We need an oil-tight cover for the gear chamber at a robot's wrist. 3,000 a year.

Take the flat seat as z 0, outward positive, with x along its middle; it starts at x 14. The chamber is 123 across. Its axis crosses the seat at x 110 and leans 14° from square, back toward x 0 as it rises. Measured along that axis from the seat, a gear 86 across ends at 15.5 and its screw's head at 19. The housing has nine M4 holes: at x 27, y 0; at x 34, y ±34; and six on a radius of 67 round the chamber's axis, at ±18°, ±55° and ±93° from +x. A 0.5 mm rubber gasket lies between. Oil is filled through an M10 × 1 plug at x 87, y 51.

The wrist works close to parts, so keep everything within 45 of the seat and nothing sharp. There is no load but knocks.

Oil inside and knocks outside call for a stiff, tight shell, so this is a gravity die casting in aluminium A356, with seat, holes and port milled.

The dome inside is turned about the gear's leaning axis, not the seat's normal, so the clearance stays even all round. It narrows from 106 to 88 mm toward its roof, which leaves room round the 86 mm gear. Outside it is about 170 × 146 mm and 38 high.

The screws pull on a flange 3.1 mm thick, which lets M4 × 10 reach the housing. Three heads sit in round recesses. The other six sit where the dome's wall rises, so each has a notch milled into it, open to the outside for the key.

The oil plug stands on a cast pad that carries its sealing ring all round, where the skin falls away. A boss inside walls its recess off from the chamber. Only there is the gear's clearance less: 1.9 mm at its rim, instead of 3.8.

Along both sides of the narrow end, from about x 20 to 50, the skin alone would run down to the seat at 30° and leave an edge less than 0.5 mm thick, in places none at all. From there to x 76 the edge would still be only 0.5 to 1.3 mm thick. A low cast ledge therefore keeps it at least 2 mm thick as far as x 76, and then runs out into the rising skin.

On to about x 95 the skin meets the milled seat at about 50°, and milling leaves sharp edges elsewhere too. So a sprung deburring cutter then breaks the whole rim of the seat, the ledge's upper edge, and the edges of the milled notches and recesses by 0.5 mm. A note on the drawing calls for these breaks; the program leaves them out.

CAD program (CadQuery, mm):

```python
"""Wrist cover, placed as in the brief: z 0 is the housing's seat, and the cover's own face lies at 0.4, on the gasket.

The skin and the dome are first drawn in the wrist's frame, where -y points outward and z runs across, and then moved to the seat's.
"""

import math
import cadquery as cq

FOREARM = 835
DRAFT = 1.2
STOCK = 3  # on cast faces that are machined
GASKET, SQUEEZED = 0.5, 0.8  # flat rubber, and the share of its thickness that is left when it is clamped


def polar(radius, angles, centre=(0, 0)):
    return [(centre[0] + radius * math.cos(math.radians(a)), centre[1] + radius * math.sin(math.radians(a))) for a in angles]


def mirrored(points):
    """The points, and then their images on the other side of v = 0."""
    return [*points, *((u, -v, *r) for u, v, *r in reversed(points))]


def corners(points, inset=0):
    """Corners (u, v, radius) moved inward by inset: one point for a sharp corner, three along the arc of a round one."""
    flat = [complex(*p[:2]) for p in points]
    hand = math.copysign(1, sum((a.conjugate() * b).imag for a, b in zip(flat, flat[1:] + flat[:1])))
    found = []
    for before, here, after, point in zip(flat[-1:] + flat[:-1], flat, flat[1:] + flat[:1], points):
        come, go = (here - before) / abs(here - before), (after - here) / abs(after - here)
        turn = math.atan2((go / come).imag, (go / come).real)
        left, side = 1j * (come + go) / abs(come + go), math.copysign(1, turn)
        here += left * hand * inset / math.cos(turn / 2)
        radius = max(point[2] - inset * hand * side, 0.5) if point[2:] and point[2] else 0
        reach = radius * abs(math.tan(turn / 2))
        arc = [here - come * reach, here + left * side * radius * (1 / math.cos(turn / 2) - 1), here + go * reach] if radius else [here]
        found.append([(p.real, p.imag) for p in arc])
    return found


def outline(workplane, points, inset=0):
    """A closed wire of lines and corner radii."""
    arcs = corners(points, inset)
    wire = workplane.moveTo(*arcs[0][0])
    for i, arc in enumerate(arcs):
        if i:
            wire = wire.lineTo(*arc[0])
        if len(arc) == 3:
            wire = wire.threePointArc(arc[1], arc[2])
    return wire.close()


def turned(workplane, section):
    """Revolves a half section of corners (diameter, place along the axis, radius) about the workplane's y."""
    return outline(workplane, [(d / 2, *rest) for d, *rest in section]).revolve(360, (0, 0, 0), (0, 1, 0))


def boss(point, diameter, root, top, taper=0.05):
    """Round cast bosses that widen toward their root."""
    return turned(cq.Workplane("XZ", origin=(*point, 0)),
                  [(0, root), (diameter + 2 * taper * abs(top - root), root), (diameter, top, 1.5), (0, top)])


WRIST_X = 610
FORE_HALF = 68
CROWN_Y = -133
CROWN = [(-103, FORE_HALF, 7), (-118, 55, 30), (CROWN_Y + 1, 27, 50)]
WRIST_PARTING, KNUCKLE_D, KNUCKLE_FACE = -95, 146, -60
LID_TIP, LID_ANGLE = 728, 14  # the wrist cover's slanted seat


def seated(body):
    """Moves a body from the wrist's frame to the seat's."""
    return (body.translate((-LID_TIP, -CROWN_Y, 0))
            .rotate((0, 0, 0), (0, 0, 1), -LID_ANGLE)
            .rotate((0, 0, 0), (1, 0, 0), -90))


LID_START, LID_SEAT = 14, 3.5
LID_FACE = GASKET * SQUEEZED
LID_CENTRE = ((FOREARM - LID_TIP) / math.cos(math.radians(LID_ANGLE)), 0)
RIM_ANGLES, LID_TAIL = (-93, -55, -18, 18, 55, 93), [(76, 56.5, 3), (50, 47.5, 60), (LID_START + 1, 32, 18)]
LID_SCREWS = [(27, 0), *mirrored([(34, 34)]), *((LID_CENTRE[0] + u / math.cos(math.radians(LID_ANGLE)), v) for u, v in polar(67, RIM_ANGLES))]
LID_PLUG, LID_PLUG_FACE, LID_PLUG_BOSS, LID_PLUG_PAD = (87, 51), 9, 19, 15

# the wrist's skin: a beam with a low ridge along its middle, and the round knuckle
side = [(WRIST_PARTING, FORE_HALF + 0.2, 0), *CROWN]
beam = outline(cq.Workplane("YZ", origin=(WRIST_X - STOCK, 0, 0)),
               [(WRIST_PARTING + 1, 0), *side, (CROWN_Y, 0), *mirrored(side)[len(side):]]).extrude(FOREARM - WRIST_X)
knuckle = turned(cq.Workplane("XY", origin=(FOREARM, 0, 0)),
                 [(0, KNUCKLE_FACE + STOCK), (130, KNUCKLE_FACE + STOCK), (KNUCKLE_D - 1, -80, 12), (KNUCKLE_D, WRIST_PARTING),
                  (KNUCKLE_D - 3, -108, 10), (94, CROWN_Y - 1, 5), (0, CROWN_Y - 1)])
# the flat face runs back from the knuckle to the tail
flat_face = cq.Solid.makeLoft([outline(cq.Workplane("XZ", origin=(0, y, 0)), mirrored([(LID_TIP, tail), front])).val()
                               for y, tail, front in ((CROWN_Y - 1, 19, (823, 43)), (-108, 42, (817, 67.5)))])
skin = beam.union(knuckle).union(cq.Workplane(obj=flat_face))

dome = turned(cq.Workplane("XY", origin=(FOREARM, 0, 0)),
              [(0, -80), (123, -80), (121, -93.5), (106, -98), (104, -112, 8), (88, -127, 6), (0, -127)])
room = seated(dome).cut(boss(LID_PLUG, LID_PLUG_BOSS, 30, 1.5))  # walls the plug's recess off from the oil

# ledge: the tail's edge stays 2 thick where the skin runs out
ledge = (cq.Workplane("XY", origin=((LID_START + 90) / 2, 0, -3))
         .rect(90 - LID_START, 2 * 57)
         .extrude(LID_FACE + 2 + 3, taper=DRAFT))

casting = (
    seated(skin)
    .union(boss(LID_PLUG, LID_PLUG_PAD, 0, LID_PLUG_FACE + 2))  # carries the plug's sealing ring where the skin falls away
    .union(ledge)
    .cut(room)
)
for point in LID_SCREWS[1:3] + LID_SCREWS[3::5]:
    casting = casting.union(boss(point, 10.5, -3, LID_SEAT + 1.5))

# the cover's drafted edge
edge = mirrored([(220, 90, 0), (90, 90, 0), *LID_TAIL])
envelope = cq.Solid.makeLoft([outline(cq.Workplane("XY", origin=(0, 0, z)), edge, (z + 2) * math.tan(math.radians(DRAFT))).val()
                              for z in (-2, 60)], True)
casting = casting.intersect(cq.Workplane(obj=envelope))

# the outer edges are then broken by 0.5, by a note on the drawing; the breaks aren't modelled
seat = cq.Workplane("XY", origin=(100, 0, LID_FACE)).rect(240, 210).extrude(-5)
screw_holes = cq.Workplane("XY").pushPoints(LID_SCREWS).circle(4.5 / 2).extrude(LID_SEAT + 0.5)
heads = cq.Workplane("XY", origin=(0, 0, LID_SEAT)).pushPoints(LID_SCREWS[:3]).circle(8 / 2).extrude(12 - LID_SEAT)
part = casting.cut(seat, clean=False).cut(screw_holes, clean=False).cut(heads, clean=False)

# notches for the heads along the rim
for a, at in zip(RIM_ANGLES, LID_SCREWS[3:]):
    notch = [(*p, 3.5) for r, angles in ((6, (a + 135, a - 135)), (13, (a - 19, a + 19))) for p in polar(r, angles, at)]
    part = part.cut(outline(cq.Workplane("XY", origin=(0, 0, LID_SEAT)), notch).extrude(26 - LID_SEAT), clean=False)

# oil port: a spot-faced M10x1 hole for a plug
port = cq.Workplane("XY", origin=(*LID_PLUG, LID_PLUG_FACE))
part = part.cut(port.circle(16 / 2).extrude(17), clean=False)
port = cq.Workplane("XY", origin=(*LID_PLUG, LID_PLUG_FACE))
part = part.cut(port.circle(10 / 2).extrude(-12), clean=False)

result = part
```
